This panel closes the underside of a small aircraft's body and carries its battery and radio. In mm: x from centre, z up from the floor, depth below the wing's chord.

- Body seat: 3 deep; half outline (x, z) 31,124; 58,153; 215,153; 215,242; 82,268.5; 80,306; 95,321; then straight to the nose. Walls open 1° outward.
- Arm sockets: radius 30.1 about x ±235, z 160 to 231; keep clear.
- Nose joint: z 429 at the chord, raked 15.5°; takes 6.5 x 8 anchors at (±20, −24), (±33, −12.5) on it, which hold the nose cowl with its 350 g payload; 3 g.
- Front bay: 24 wide, z 377 to nose; takes two ribs of the cowl, and the camera lead, which runs on to the radio 20 deep.
- Battery: 88 wide, 52 long, 416 g, centred at z 185.5, underside 26 deep; 3 g.
- Speed controller at z 262.5: needs outside air.
- Radio: 42 x 44, centred at z 321.5, from 8 to 27 deep.
- Upright antenna: 5 x 40, at (x, z) −31.5,295, its foot 30 deep.
- Cover seats, screwed at the corners: 59 x 77.5 from z 284, 37 deep; 58 wide, z 371 to nose, 38 deep.
- Outside flush; lowest mass.
- 3,000 a year.

The panel is thick, because it fills the space between the glue face and a deep belly, yet it carries little: the battery at 3 g is 0.416 x 9.81 x 3 = 12 N, and the payload on the cowl 0.35 x 9.81 x 3 = 10 N. Moulded foam suits that. The foam is cored from the glue face to a 3.8 mm outer wall, where the joint hides the pockets.

Every bay opens either to the glue face or to the outside, so a two-part mould forms them all. The battery pocket is 90.6 x 54 mm at its floor, which lies 1 mm under the pack for fixing tape. Two deeper hollows there leave a middle rib about 22 mm wide and a ledge round the edge to carry the pack.

Three slots about 4 mm wide feed air into a chamber below the speed controller. The radio and front bays open under their cover seats, and a hole joins the radio bay to the space above. The anchor holes in the nose end, and a 6 mm lead hole through the wall between the front and radio bays, run across the mould's draw, so they are drilled in a jig, from the nose.

The model, in build123d:

```python
"""Belly panel, in its place on the standing aircraft: x along the span, z up to the nose. Depth below the chord is negative y."""

import math
from functools import cache
from build123d import *

ARM_X = 235  # centre plane of each arm, and the seam between body and outer wing
LEAD_Z, LEAD_SWEEP = 276, 11.3  # leading edge at the arm
TRAIL_Z, TRAIL_SWEEP = 100.7, 0.9  # trailing edge at the arm
TRAIL_LAND = 1.5  # half the thickness of the trailing edge
CURL_X = 556
WING_ROOT, WING_TIP = (17, 10.5), (8, 7.3)  # thickness above and below the chord, at x = 90 and at the curl
WING_ROOT_X = 90
REFLEX, REFLEX_XS = 2, (275, 335)  # the outer wing's camber line dips by this ahead of the trailing edge, which holds the nose up; where that fades in
BODY_ROWS = [(61, 70, 0, 0, 1.1), (90, 80, 12, 8, 1.1), (130, 88, 24.5, 19, 1.1), (170, 92, 33, 29, 1.1), (230, 92, 41, 39.5, 1.1), (280, 87, 44, 45, 1.05), (315, 80.5, 43.5, 47.5, 0.95),
             (350, 74.5, 41.5, 48.5, 0.85), (390, 67, 36, 49, 0.72), (415, 60.5, 29.5, 49, 0.63), (435, 55, 23, 47, 0.6), (455, 42, 15, 36, 0.6), (470, 0, 0, 0, 0.6)]
BACK_SHAPE, BELLY_POWER = (2, 0.8), 2.5
BULGE_ROWS = [(61, 0), (72, 7), (90, 19), (124, 35), (160, 44), (190, 47), (205, 45.5), (222, 38), (240, 20), (260, 0)]  # z, depth of the bulge under the battery
BULGE_HALF = 66
TAIL_ROWS = [(0, 60.5), (12.5, 61.4), (25, 64.4), (37, 69.6), (50, 78), (62, 87), (74, 95.7), (87, 101.7), (100, 102.8)]  # x, z of the rounded tail
STRAKE_ROWS = [(0, 330), (74, 327), (80, 318), (83, 312), (88, 307), (95, 304.3), (105, 302)]  # x, z of the leading edge where it runs into the nose
BODY_STATIONS = [0, 7, 14, 21, 28, 35, 41, 46, 50.5, 54.5, 58, 61.5, 65, 68, 71, 74, 77, 80, 83, 86.5, 91, 97, 105, 116, 130, 148, 170, 193, 216, 240]
NOSE_Z, NOSE_RAKE = 429, 15.5  # the joint with the cowl: height at the chord, and its slope
ROOT_Z0, ROOT_Z1, ROOT_R = 139, 252, 21  # the arm's root, a slot-shaped block through the wing
RIM_R = 30  # the rim round it
FOAM_DRAFT = 2
BELLY_Y = -3  # glue face of the belly panel
BELLY_EDGE = [(31, 124, 5), (58, 153, 5), (215, 153, 2), (215, 242, 2), (82, 268.5, 3), (80, 306, 4), (95, 321, 2), (95, 450, 2)]
BATTERY_Y = -26
BATTERY_BAY = [(45.3, 158.2, 3), (45.3, 212.2, 3)]
PLENUM, PLENUM_Y = [(17.5, 217, 3), (17.5, 279, 3)], -35.5  # above the vents
VENTS, VENT_W = [(0, 237, 260), (14.3, 241, 255.5), (-14.3, 241, 255.5)], 4.2  # x, from z, to z
RADIO_Y, RADIO_EDGE, RADIO_SCREWS = -37, [(29.5, 284, 9), (29.5, 361.5, 9)], [(22, 292), (22, 353.5)]
RADIO_BAY, RADIO_BAY_Y = [(14.5, 287.5, 2), (14.5, 299.5, 2), (25.5, 299.5, 2), (25.5, 346, 2), (14.5, 346, 2), (14.5, 358, 2)], -8
FLOOR_HOLE = [(13, 347.5, 3), (13, 357.5, 3)]  # for leads, and the air that rises from the vents to the radio cover's slots
FRONT_Y, FRONT_EDGE, FRONT_SCREWS = -38, [(29, 371, 8), (29, 440, 2)], [(20.5, 380), (22, 408.5)]
FRONT_BAY, FRONT_BAY_Y = [(12, 377, 4), (12, 440, 2)], -9
CAMERA_LEAD_Y, CAMERA_LEAD_D = -20, 6
DIMPLE, DIMPLE_Y, DIMPLE_D = (-37, 285), -35.5, 4.5  # a hole beside the radio cover, on one side only
FOAM_WALL = 3.8  # the thick foam is cored out from its hidden side to this wall, to save weight
BELLY_CORES = [[(49.5, 158.5, 3), (66, 158.5, 3), (75, 179, 3), (208.5, 179, 3), (208.5, 209.5, 3), (76, 209.5, 3), (76, 228.5, 3), (208.5, 228.5, 3), (208.5, 238.5, 3), (77.5, 265, 3), (69.5, 300, 20), (61.5, 360, 20), (52.5, 410, 3), (18, 410, 3),
                (18, 385, 3), (33, 385, 3), (36, 310, 3), (38.5, 300, 3), (38.5, 280, 3), (21.5, 280, 3), (21.5, 217, 3), (49.5, 217, 3)],
               [(10.5, 162, 3), (42, 162, 3), (42, 208.5, 3), (10.5, 208.5, 3)], [(2, 128.5, 3), (29, 128.5, 3), (49, 150, 2), (49, 154, 2), (2, 154, 3)]]
ANCHOR_D = 6.5
ANCHOR_H = 8
COWL_SCREWS = [(20, -24), (33, -12.5), (-33, -12.5), (-20, -24)]  # on the joint's plane
ANTENNA_D = 5
ANTENNA_UPRIGHT_AT = (-31.5, 295)


def tan(degrees):
    return math.tan(math.radians(degrees))


def along(rows, t):
    """The sizes at t, on smooth curves through the rows that never overshoot them."""
    t = min(max(t, rows[0][0]), rows[-1][0])
    k = max(i for i in range(len(rows) - 1) if rows[i][0] <= t)
    h = rows[k + 1][0] - rows[k][0]
    s, sizes = (t - rows[k][0]) / h, []
    for c in range(1, len(rows[0])):
        before, here, after = ((rows[i + 1][c] - rows[i][c]) / (rows[i + 1][0] - rows[i][0]) for i in (max(k - 1, 0), k, min(k + 1, len(rows) - 2)))
        p, q = (2 * a * here / (a + here) if a * here > 0 else 0 for a in (before, after))
        sizes.append((1 + 2 * s) * (1 - s) ** 2 * rows[k][c] + s * (1 - s) ** 2 * h * p + s * s * (3 - 2 * s) * rows[k + 1][c] + s * s * (s - 1) * h * q)
    return sizes


def steps(first, last, count):
    return [first + (last - first) * k / count for k in range(count + 1)]


def spline(points):
    return Edge.make_spline([Vector(p) for p in points], parameters=[float(k) for k in range(len(points))])


def closed(points, *corners):
    """A smooth curve through the points, shut by straight lines over the corners."""
    ends = [points[-1], *corners, points[0]]
    return Wire([spline(points), *(Edge.make_line(a, b) for a, b in zip(ends, ends[1:]))])


def crown(u, power, fullness):
    return (1 - abs(u) ** power) ** fullness if abs(u) < 1 else 0


def naca(c):
    """Thickness of a NACA four-digit aerofoil at the share c of its chord; 1 at its thickest."""
    return max(2.969 * math.sqrt(c) - 1.26 * c - 3.516 * c**2 + 2.843 * c**3 - 1.036 * c**4, 0) if 0 < c < 1 else 0


def lead(x):
    return along(STRAKE_ROWS, abs(x))[0] if abs(x) < STRAKE_ROWS[-1][0] else LEAD_Z - (abs(x) - ARM_X) * tan(LEAD_SWEEP)


def trail(x):
    return along(TAIL_ROWS, abs(x))[0] if abs(x) < TAIL_ROWS[-1][0] else TRAIL_Z - (abs(x) - ARM_X) * tan(TRAIL_SWEEP)


def aerofoil(c, above, below, reflex):
    aft = min(max(c, 0), 1)
    dip = reflex * 15 * aft**5 * (1 - aft)
    return [(t - 0.3 * TRAIL_LAND) * naca(c) + TRAIL_LAND * aft + way * dip for t, way in ((above, -1), (below, 1))]


def wing_sizes(x):
    """Thickness above and below the chord, and reflex."""
    share = max(abs(x) - WING_ROOT_X, -30) / (CURL_X - WING_ROOT_X)
    fade = min(max(abs(x) - REFLEX_XS[0], 0) / (REFLEX_XS[1] - REFLEX_XS[0]), 1)
    return *(a + (b - a) * share for a, b in zip(WING_ROOT, WING_TIP)), REFLEX * fade**2 * (3 - 2 * fade)


def wing_skin(x, z):
    """How far the wing's skin lies above and below its chord."""
    return aerofoil((lead(x) - z) / (lead(x) - trail(x)), *wing_sizes(x))


def body_skin(x, z):
    """The same for the centre body, where back, belly and battery bulge blend into the wing."""
    station = z - (trail(x) - TAIL_ROWS[0][1]) * max(1 - (z - trail(x)) / 110, 0) ** 2
    half, back, belly, vee = along(BODY_ROWS, station)
    u = x / max(half, 0.01)
    above, below = wing_skin(x, z)
    bulge = along(BULGE_ROWS, station)[0] * crown(x / BULGE_HALF, 4.5, 1.6)
    below = (below**4 + (belly * crown(u, BELLY_POWER, vee)) ** 4) ** (1 / 4)
    return (above**4 + (back * crown(u, *BACK_SHAPE)) ** 4) ** (1 / 4), (below**12 + bulge**12) ** (1 / 12)


def nose_edge(x):
    """The z at which the outline passes x."""
    low, high = lead(x), BODY_ROWS[-1][0]
    for _ in range(30):
        middle = (low + high) / 2
        low, high = (middle, high) if along(BODY_ROWS, middle)[0] > abs(x) else (low, middle)
    return low


def round_the_nose(stations):
    """Points from the trailing edge over the top to the leading edge and back, from rows (z, above, below)."""
    return [(above, z) for z, above, _ in stations[:-1]] + [(0, stations[-1][0])] + [(-below, z) for z, _, below in stations[-2::-1]]


def chord_shares(count):
    return [math.sin(math.radians(a)) for a in steps(0, 90, count)]


@cache
def body_loft():
    sections = []
    for x in [-x for x in BODY_STATIONS[:0:-1]] + BODY_STATIONS:
        heights = [trail(x) + (lead(x) - trail(x)) * g + (nose_edge(x) - lead(x)) * g**6 for g in chord_shares(34)]
        sections.append(closed([(x, y, z) for y, z in round_the_nose([(z, *body_skin(x, z)) for z in heights])]))
    return Solid.make_loft(sections)


@cache
def lining_loft(way):
    """What lies within the foam's wall of the back (1) or of the belly (-1)."""
    ball = [(r * math.cos(a), r * math.sin(a), math.sqrt(FOAM_WALL**2 - r * r)) for r in (share * FOAM_WALL for share in (0, 0.3, 0.6, 0.85)) for a in (math.radians(45 * k) for k in range(8))]
    sections, rear = [], BELLY_EDGE[0][1]
    for x in [-x for x in BODY_STATIONS[:0:-1]] + BODY_STATIONS:
        points = [(x, way * min(body_skin(x + dx, z + dz)[way < 0] - dy for dx, dz, dy in ball), z) for z in steps(rear, NOSE_Z, 24)]
        sections.append(closed(points, (x, -15 * way, NOSE_Z), (x, -15 * way, rear)))
    return Solid.make_loft(sections)


def nose_plane(lift=0.0):
    return Plane(origin=(0, 0, NOSE_Z + lift), x_dir=(1, 0, 0), z_dir=(0, -tan(NOSE_RAKE), 1))


def rod(start, end, d, draft=0):
    """A round bar of diameter d at its start; with draft it widens toward its end."""
    way = Vector(end) - Vector(start)
    plane = Plane(origin=start, z_dir=way)
    return Solid.make_cone(d / 2, d / 2 + way.length * tan(draft), way.length, plane) if draft else Solid.make_cylinder(d / 2, way.length, plane)


def both(half):
    """The whole of a symmetric outline or pattern."""
    return half + [(-corner[0], *corner[1:]) for corner in half[::-1]]


def slot(x, z0, z1, width):
    return [(x + width / 2, z0, width / 2), (x + width / 2, z1, width / 2), (x - width / 2, z1, width / 2), (x - width / 2, z0, width / 2)]


def outline(corners, level, grow, axis):
    """The rounded polygon through anticlockwise corners (u, v, radius), across the axis at that level."""
    place = {"x": lambda p: (level, p.X, p.Y), "y": lambda p: (p.X, level, p.Y), "z": lambda p: (p.X, p.Y, level)}[axis]
    arcs = []
    for before, here, after in zip(corners[-1:] + corners, corners, corners[1:] + corners[:1]):
        corner = Vector(*here[:2])
        a, b = (corner - Vector(*before[:2])).normalized(), (Vector(*after[:2]) - corner).normalized()
        turn = math.copysign(1, a.cross(b).Z)
        out_a, out_b = Vector(a.Y, -a.X), Vector(b.Y, -b.X)
        mitre, radius = (out_a + out_b) / (1 + out_a.dot(out_b)), max(here[2] + turn * grow, 0.2)
        centre = corner + mitre * (grow - turn * radius)
        arcs.append([place(centre + way * (turn * radius)) for way in (out_a, mitre.normalized(), out_b)])
    edges = []
    for arc, following in zip(arcs, arcs[1:] + arcs[:1]):
        edges.append(Edge.make_three_point_arc(*arc))
        if math.dist(arc[-1], following[0]) > 1e-5:
            edges.append(Edge.make_line(arc[-1], following[0]))
    return Wire(edges)


def prism(corners, floor, mouth, grow=0.0, draft=FOAM_DRAFT, axis="y"):
    """A pocket or pad that widens by its draft from floor to mouth."""
    if not draft:
        return Solid.extrude(Face(outline(corners, floor, grow, axis)), [(mouth - floor) * (axis == name) for name in "xyz"])
    return Solid.make_loft([outline(corners, floor, grow, axis), outline(corners, mouth, grow + abs(mouth - floor) * tan(draft), axis)], ruled=True)


def root_edge(radius, x=0.0):
    return slot(x, ROOT_Z0 + ROOT_R - radius, ROOT_Z1 - ROOT_R + radius, 2 * radius)


def belly_seat(grow=0.0):
    rims = [prism(root_edge(RIM_R + 0.1, side * ARM_X), -70, 5, draft=0) for side in (1, -1)]
    return prism(both(BELLY_EDGE), BELLY_Y, -62, grow, 1).cut(*rims)


def cover_seat(half, ledge, grow=0.0):
    return prism(both(half), ledge, math.copysign(62, ledge), grow, 1.5)


def anchor_holes(screws, ledge):
    return [rod((x, ledge - math.copysign(ANCHOR_H, ledge), z), (x, ledge + math.copysign(1, ledge), z), ANCHOR_D + 0.08 - 2 * ANCHOR_H * tan(1), 1) for x, z in both(screws)]


def cores(outlines, mouth, far, *keep):
    """Pockets on both sides, from the mouth to the lining, clear of what must stay solid."""
    pockets = [prism(corners, far, mouth, -abs(far - mouth) * tan(1), 1) & lining_loft(1 if far > 0 else -1) for corners in outlines]
    pockets = [pocket.cut(*keep) for pocket in pockets] if keep else pockets
    return pockets + [pocket.mirror(Plane.YZ) for pocket in pockets]


def vent_slots():
    return [prism(slot(x, z0, z1, VENT_W), PLENUM_Y + 0.5, -50, -0.1, 1) for x, z0, z1 in VENTS]


def nose_holes():
    """Drilled from the belly panel's nose end: (place, direction, diameter, depth). The last runs from the front bay to the radio bay."""
    plane = nose_plane()
    holes = [(plane.from_local_coords((x, y, 0)), -plane.z_dir, ANCHOR_D + 0.1, ANCHOR_H) for x, y in COWL_SCREWS]
    return holes + [(Vector(0, CAMERA_LEAD_Y, FRONT_BAY[0][1] + 2), Vector(0, 0, -1), CAMERA_LEAD_D, 26)]


def belly_moulding():
    top = BELLY_Y + 1
    x, z = DIMPLE
    hollows = cores(BELLY_CORES, top, -55, cover_seat(FRONT_EDGE, FRONT_Y + ANCHOR_H + FOAM_WALL, FOAM_WALL), rod((-x, DIMPLE_Y + FOAM_WALL, z), (-x, -55, z), DIMPLE_D + 2 * FOAM_WALL, FOAM_DRAFT))
    with BuildPart() as belly:
        add(body_loft())
        add(belly_seat(-0.1), mode=Mode.INTERSECT)
        split(bisect_by=nose_plane(), keep=Keep.BOTTOM)
        add([cover_seat(RADIO_EDGE, RADIO_Y), cover_seat(FRONT_EDGE, FRONT_Y)], mode=Mode.SUBTRACT)
        add([prism(both(RADIO_BAY), RADIO_BAY_Y, RADIO_Y - 1), prism(both(FRONT_BAY), FRONT_BAY_Y, FRONT_Y - 1), prism(both(FLOOR_HOLE), RADIO_BAY_Y - 0.5, top, -0.4)], mode=Mode.SUBTRACT)
        add([prism(both(BATTERY_BAY), BATTERY_Y - 1, top, 0, 1), prism(both(PLENUM), PLENUM_Y, top, -0.5, 1)], mode=Mode.SUBTRACT)
        add(hollows, mode=Mode.SUBTRACT)
        add(vent_slots() + anchor_holes(RADIO_SCREWS, RADIO_Y) + anchor_holes(FRONT_SCREWS, FRONT_Y), mode=Mode.SUBTRACT)
        add(rod((x, DIMPLE_Y, z), (x, -50, z), DIMPLE_D, FOAM_DRAFT), mode=Mode.SUBTRACT)
        x, z = ANTENNA_UPRIGHT_AT
        add(rod((x, -30, z), (x, top, z), ANTENNA_D + 0.1, 0.6), mode=Mode.SUBTRACT)  # for the upright antenna
    return belly.part


with BuildPart() as belly:
    add(belly_moulding())
    add([rod(at - way, at + way * depth, d) for at, way, d, depth in nose_holes()], mode=Mode.SUBTRACT)

result = belly.part
```
